- Job: side and rear walls of the chamber above a floor sweeper's dust filter. A fan sucks through it, so it must not leak.
- Datum: machine centreline, y back from the nose, heights from the steel roof it stands on.
- In front it meets a steel bulkhead: rear face y 586, 334 wide, 171 high.
- On top, a flat cover with a foam ring closes bulkhead and walls at one height. The ring's centreline runs at x ±165 and y 809.
- Inside, a shaking frame reaches x ±162, and filter guides reach y 803.5.
- Outside, cables run from x ±182 outward.
- An M12 cable gland enters the right wall at y 640, height 144.
- Dry, dusty air. 1,500 a year.

Three walls are needed, and the bulkhead is the fourth. I bend them from one strip of 3 mm S235, so both rear corners are closed metal and only the lower edge and the two front ends need welding. Three separate plates would add two upright seams, each a possible leak.

The inner faces stand at x ±164 and y 808. That leaves 2 mm beside the shaking frame and 4.5 mm behind the guides. The outer faces at ±167 end flush with the bulkhead's edges, which gives the weld a plain corner.

All walls are 171 mm high, level with the bulkhead, so the foam ring lies on one plane. The 3 mm edge runs well inside the ring's width.

The gland's 12.5 mm hole is cut with the outline. The box is powder coated with the chassis after welding.

CAD program (build123d, mm):

```python
"""Filter box."""

import math
from build123d import *

CUT = Mode.SUBTRACT
sin, cos, tan = (lambda angle, f=f: f(math.radians(angle)) for f in (math.sin, math.cos, math.tan))
PLAN = Plane.XY
SIDE = Plane.YZ
TAPPED = 4
PLATE = 3
FRAME_TOP = 387
ROOF_Z = FRAME_TOP + TAPPED
BULKHEAD_Y = 582
BULKHEAD_BACK = BULKHEAD_Y + TAPPED
BOX_HALF, BOX_END_Y, BOX_TOP, GLAND_AT = 164, 808, 562, (640, 535)


def outline(corners, inset=0.0):
    """A closed wire through corners (x, y, radius), moved inward by inset."""
    pts = [Vector(c[0], c[1]) for c in corners]
    hand = math.copysign(1, sum(a.cross(b).Z for a, b in zip(pts, pts[1:] + pts[:1])))
    stops = []
    for k, p in enumerate(pts):
        a, b = (p - pts[k - 1]).normalized(), (pts[(k + 1) % len(pts)] - p).normalized()
        bend = math.atan2(a.cross(b).Z, a.dot(b))
        p = p + Vector(-a.Y - b.Y, a.X + b.X) * (hand * inset / (1 + a.dot(b)))
        r = max(corners[k][2] - inset * hand * math.copysign(1, bend), 0.3) if len(corners[k]) > 2 and corners[k][2] else 0
        reach = r * math.tan(abs(bend) / 2)
        stops.append((p - a * reach, p + (b - a).normalized() * (r / math.cos(bend / 2) - r), p + b * reach) if r else (p,))
    edges = []
    for here, there in zip(stops, stops[1:] + stops[:1]):
        if len(here) == 3:
            edges.append(Edge.make_three_point_arc(*here))
        if (there[0] - here[-1]).length > 1e-5:
            edges.append(Edge.make_line(here[-1], there[0]))
    return Wire(edges)


def both(half):
    """Points on the left, and their mirror images on the right."""
    return half + [(-c[0], *c[1:]) for c in half[::-1] if c[0]]


def region(corners, inset=0.0):
    face = Face(outline(corners, inset))
    return face if face.normal_at().Z > 0 else -face


def strip(points, thickness, radius):
    """The section of a bent sheet: the points lie on one face, the metal to their left."""
    pts, near, far = [Vector(*p) for p in points], [], []
    for k, p in enumerate(pts):
        a = (p - pts[k - 1] if k else pts[1] - p).normalized()
        b = (pts[k + 1] - p).normalized() if k + 1 < len(pts) else a
        q = p + Vector(-a.Y - b.Y, a.X + b.X) * (thickness / (1 + a.dot(b)))
        radii = (0, 0) if k in (0, len(pts) - 1) else (radius + thickness, radius) if a.cross(b).Z > 0 else (radius, radius + thickness)
        near.append((p.X, p.Y, radii[0]))
        far.append((q.X, q.Y, radii[1]))
    return near + far[::-1]


def prism(plane, corners, low, high, inset=0.0):
    return Solid.extrude(plane.offset(low) * region(corners, inset), plane.z_dir * (high - low))


def pins(plane, spots, d, low, high, draft=0.0):
    """Cylinders on a plane; with draft they are d across at low and widen toward high."""
    places = [Plane(plane.location * Pos(x, y, low)) for x, y in spots]
    return [Solid.make_cone(d / 2, d / 2 + (high - low) * tan(draft), high - low, p) if draft else Solid.make_cylinder(d / 2, high - low, p) for p in places]


def holes(plane, spots, d, low, high, draft=0.0):
    add(pins(plane, spots, d, low, high, draft), mode=CUT)


def moved(spots, x=0, y=0):
    return [(u + x, v + y) for u, v in spots]


with BuildPart() as box:
    add(prism(PLAN, strip(both([(BOX_HALF + PLATE, BULKHEAD_BACK), (BOX_HALF + PLATE, BOX_END_Y + PLATE)]), PLATE, PLATE), 0, BOX_TOP - ROOF_Z))
    holes(SIDE, moved([GLAND_AT], y=-ROOF_Z), 12.5, -BOX_HALF - PLATE, -BOX_HALF)

result = box.part
```
